- Handle of a 20 kg car battery: pulled up to carry, pushed down to stow.
- Datum: middle of the battery's base; y along, z up, mm.
- At each end the case has a slot behind a bridge, 37.8 wide. Its two rear rails, 19.8 apart, are at y 145, the case's wall between them at 142, the slot's front wall at 150.4. Above z 141 a lip narrows the front to 148.3; the bridge's top is z 144.5.
- The ends are pushed in from above, must hold when lifted, and come free by thumb.
- The lid's top is at z 174, its end edges at y 143.5. The hand needs 70 free above it. At each end the lid has a notch, 19.8 wide, for the lowered band: its floor follows the band's underside from y 142.1 in to y 88, where it runs out at the lid's top.
- A soft grip, 8 thick, is moulded round the crown. Stowed, its top must stay under z 192.
- 600 N upward at the middle.
- 500,000 a year.

The strap must snap, slide and bend, so it is one polypropylene moulding, made in its raised arch. Stowed, it slides down 78, which brings an 8 mm grip to z 190.4.

Each end widens to 37, which fits the slot. A tongue, 14.4 wide, is cut free in it and carries a barb 2.2 proud. The barb bends back on the way in and springs out under the lip. If only 1.5 of it bites, 300 N gives 14 MPa. The tongue's tip stands 1.5 above the bridge, where a thumb can press it.

The band is 19.2 wide. It is 3.4 thick at the neck and thins to 1.5 from z 196 up. There a leg pulls with about 13 MPa as it leans toward the hand, and the thin knees, of 25 radius, can open under load. They still bend by an estimated 3%, so they are a place to test. So is the neck: above the slot the leg must bend by some 30°, which at 3.4 thick is 1.7% if spread evenly up to z 196, and more close to the slot.

CAD program (build123d, mm):

```python
"""Carry strap."""

import math
from build123d import *

DRAFT = 0.5
SLOPE = math.tan(math.radians(DRAFT))
POCKET_R = 1.5
LIP_Z = 141
LID_DRAFT = 1
STRAP_W, STRAP_T, STRAP_DRAFT, TIP_Z, NECK_Z, KNEE_Z, KNEE_R = 19.2, 2.6, 5, 113, 178, 222, 25
STRAP_Y, SPINE, SPINE_TAPER, RISE, CROWN_R = 145.6, 0.8, 2, 10, 250  # the spine runs between the rails
THIN_Z, THIN_T = 196, 1.5  # from here up the band is thin enough to hang in plain tension
GROOVE_R, GROOVE_DEPTH, THIN_GROOVE_DEPTH, GROOVE_PITCH, GROOVE_ZS = 2, 0.7, 0.25, 4.8, (174.5, 170, 174.5)
END_X, END_BEVEL_W, TIP_BEVEL_L, BEVEL_DEPTH = 18.5, 2.8, 6.3, 1.2
END_CORNERS = [(8.7, TIP_Z, 6), (END_X, 123, 8), (END_X, 153.5, 25), (STRAP_W / 2, 169.5, 22)]  # x, z, radius
EYE_X, EYE_Z0, EYE_Z1, SLIT, PAD_SLIT = 9.2, 125.5, 147, 2, 1
BARB = 2.2
BARB_L = 9.5
KNEE_Y = STRAP_Y - (KNEE_Z - TIP_Z) * SLOPE - KNEE_R * math.cos(math.radians(DRAFT))
RAMP = (KNEE_Y - (CROWN_R - KNEE_R) * math.sin(math.radians(RISE))) / math.cos(math.radians(RISE))
BASE = (Align.CENTER, Align.CENTER, Align.MIN)
FRONT = (Align.CENTER, Align.MIN)


def strap_line(start):
    """The strap's run, from the height start on the near leg over the crown to the far leg."""
    with BuildLine() as line:
        run = leg = Line(*[(-STRAP_Y + (z - TIP_Z) * SLOPE, z) for z in (start, KNEE_Z)])
        for radius, angle, length in ((KNEE_R, 90 - DRAFT - RISE, RAMP), (CROWN_R, 2 * RISE, RAMP), (KNEE_R, 90 - DRAFT - RISE, leg.length)):
            bend = JernArc(run @ 1, run % 1, radius, -angle)
            run = Line(bend @ 1, bend @ 1 + (bend % 1) * length)
    return Plane.YZ * line.wire()


def up_leg(z):
    return (z - TIP_Z) / math.cos(math.radians(DRAFT))


def strap_end():
    """The widened end, lying flat: y runs up the leg from the tip. Its snap tongue ends in a pad above the bridge, which is pressed to free it."""
    neck, lip, eye = up_leg(NECK_Z), up_leg(LIP_Z), up_leg(EYE_Z1)
    with BuildPart() as end:
        with BuildSketch() as outline:
            half = [(x, up_leg(z)) for x, z, _ in END_CORNERS] + [(STRAP_W / 2, neck + 1)]
            Polygon(*half, *[(-x, y) for x, y in half[::-1]], align=None)
            for _, z, radius in END_CORNERS:
                fillet(outline.vertices().filter_by_position(Axis.Y, up_leg(z) - 0.1, up_leg(z) + 0.1), radius)
        extrude(amount=STRAP_T, taper=STRAP_DRAFT)
        split(bisect_by=Plane.XZ.offset(-neck))
        with BuildSketch(), Locations((0, neck)):
            Trapezoid(STRAP_W, neck - eye - SLIT, 90 - SPINE_TAPER, rotation=180, align=FRONT)
        extrude(amount=-SPINE)
        with BuildSketch(Plane.XY.offset(STRAP_T)) as window:
            with Locations((0, up_leg(EYE_Z0))):
                Rectangle(2 * EYE_X, eye - up_leg(EYE_Z0), align=FRONT)
                Rectangle(2 * (EYE_X - SLIT), eye - up_leg(EYE_Z0) - PAD_SLIT, align=FRONT, mode=Mode.SUBTRACT)
            fillet(window.vertices().group_by(Axis.Y)[0], 0.6)
            fillet(window.vertices().group_by(Axis.Y)[-1], POCKET_R)
        extrude(amount=-STRAP_T - SPINE, taper=LID_DRAFT, mode=Mode.SUBTRACT)
        # bevels at the edges and the tip
        with BuildSketch(Plane.XZ):
            Polygon((END_X - END_BEVEL_W, STRAP_T), (END_X, STRAP_T - BEVEL_DEPTH), (END_X, STRAP_T), align=None)
            mirror(about=Plane.YZ)
        extrude(amount=neck, dir=(0, 1, 0), mode=Mode.SUBTRACT)
        with BuildSketch(Plane.YZ):
            Polygon((0, STRAP_T - BEVEL_DEPTH), (TIP_BEVEL_L, STRAP_T), (0, STRAP_T), align=None)
        extrude(amount=END_X, both=True, mode=Mode.SUBTRACT)
        # barb and the ends of the grooves
        with BuildSketch(Plane.YZ):
            Polygon((lip - BARB_L, STRAP_T), (lip, STRAP_T), (lip, STRAP_T + BARB), (lip - 1, STRAP_T + BARB), align=None)
        extrude(amount=EYE_X - SLIT, both=True)
        with Locations([Pos((k - 1) * GROOVE_PITCH, up_leg(z), STRAP_T + GROOVE_R - GROOVE_DEPTH) * Rot(-90, 0, -90) for k, z in enumerate(GROOVE_ZS)]):
            Sphere(GROOVE_R, mode=Mode.SUBTRACT)
            Cylinder(GROOVE_R, neck, align=BASE, mode=Mode.SUBTRACT)
    return end.part


def band_section(front, groove_depth):
    x, face = STRAP_W / 2, STRAP_W / 2 - front * math.tan(math.radians(STRAP_DRAFT))
    with BuildSketch() as section:
        Polygon((-x, -SPINE), (x, -SPINE), (x, 0), (face, front), (-face, front), (-x, 0), align=None)
        with Locations((0, front + GROOVE_R - groove_depth)), GridLocations(GROOVE_PITCH, 0, len(GROOVE_ZS), 1):
            Circle(GROOVE_R, mode=Mode.SUBTRACT)
    return section.sketch


leg = Plane((0, -STRAP_Y, TIP_Z), x_dir=(1, 0, 0), z_dir=(0, -1, SLOPE))
path, end, across = strap_line(THIN_Z), leg * strap_end(), Plane(leg.origin, x_dir=(-1, 0, 0), z_dir=leg.y_dir)
thick, thin = across.offset(up_leg(NECK_Z)) * band_section(STRAP_T, GROOVE_DEPTH), across.offset(up_leg(THIN_Z)) * band_section(THIN_T - SPINE, THIN_GROOVE_DEPTH)
with BuildPart() as neck:
    loft([thick, thin], ruled=True)
with BuildPart() as strap:
    sweep(thin, path=path)
    with PolarLocations(0, 2):
        add([neck.part, end])

result = strap.part
```
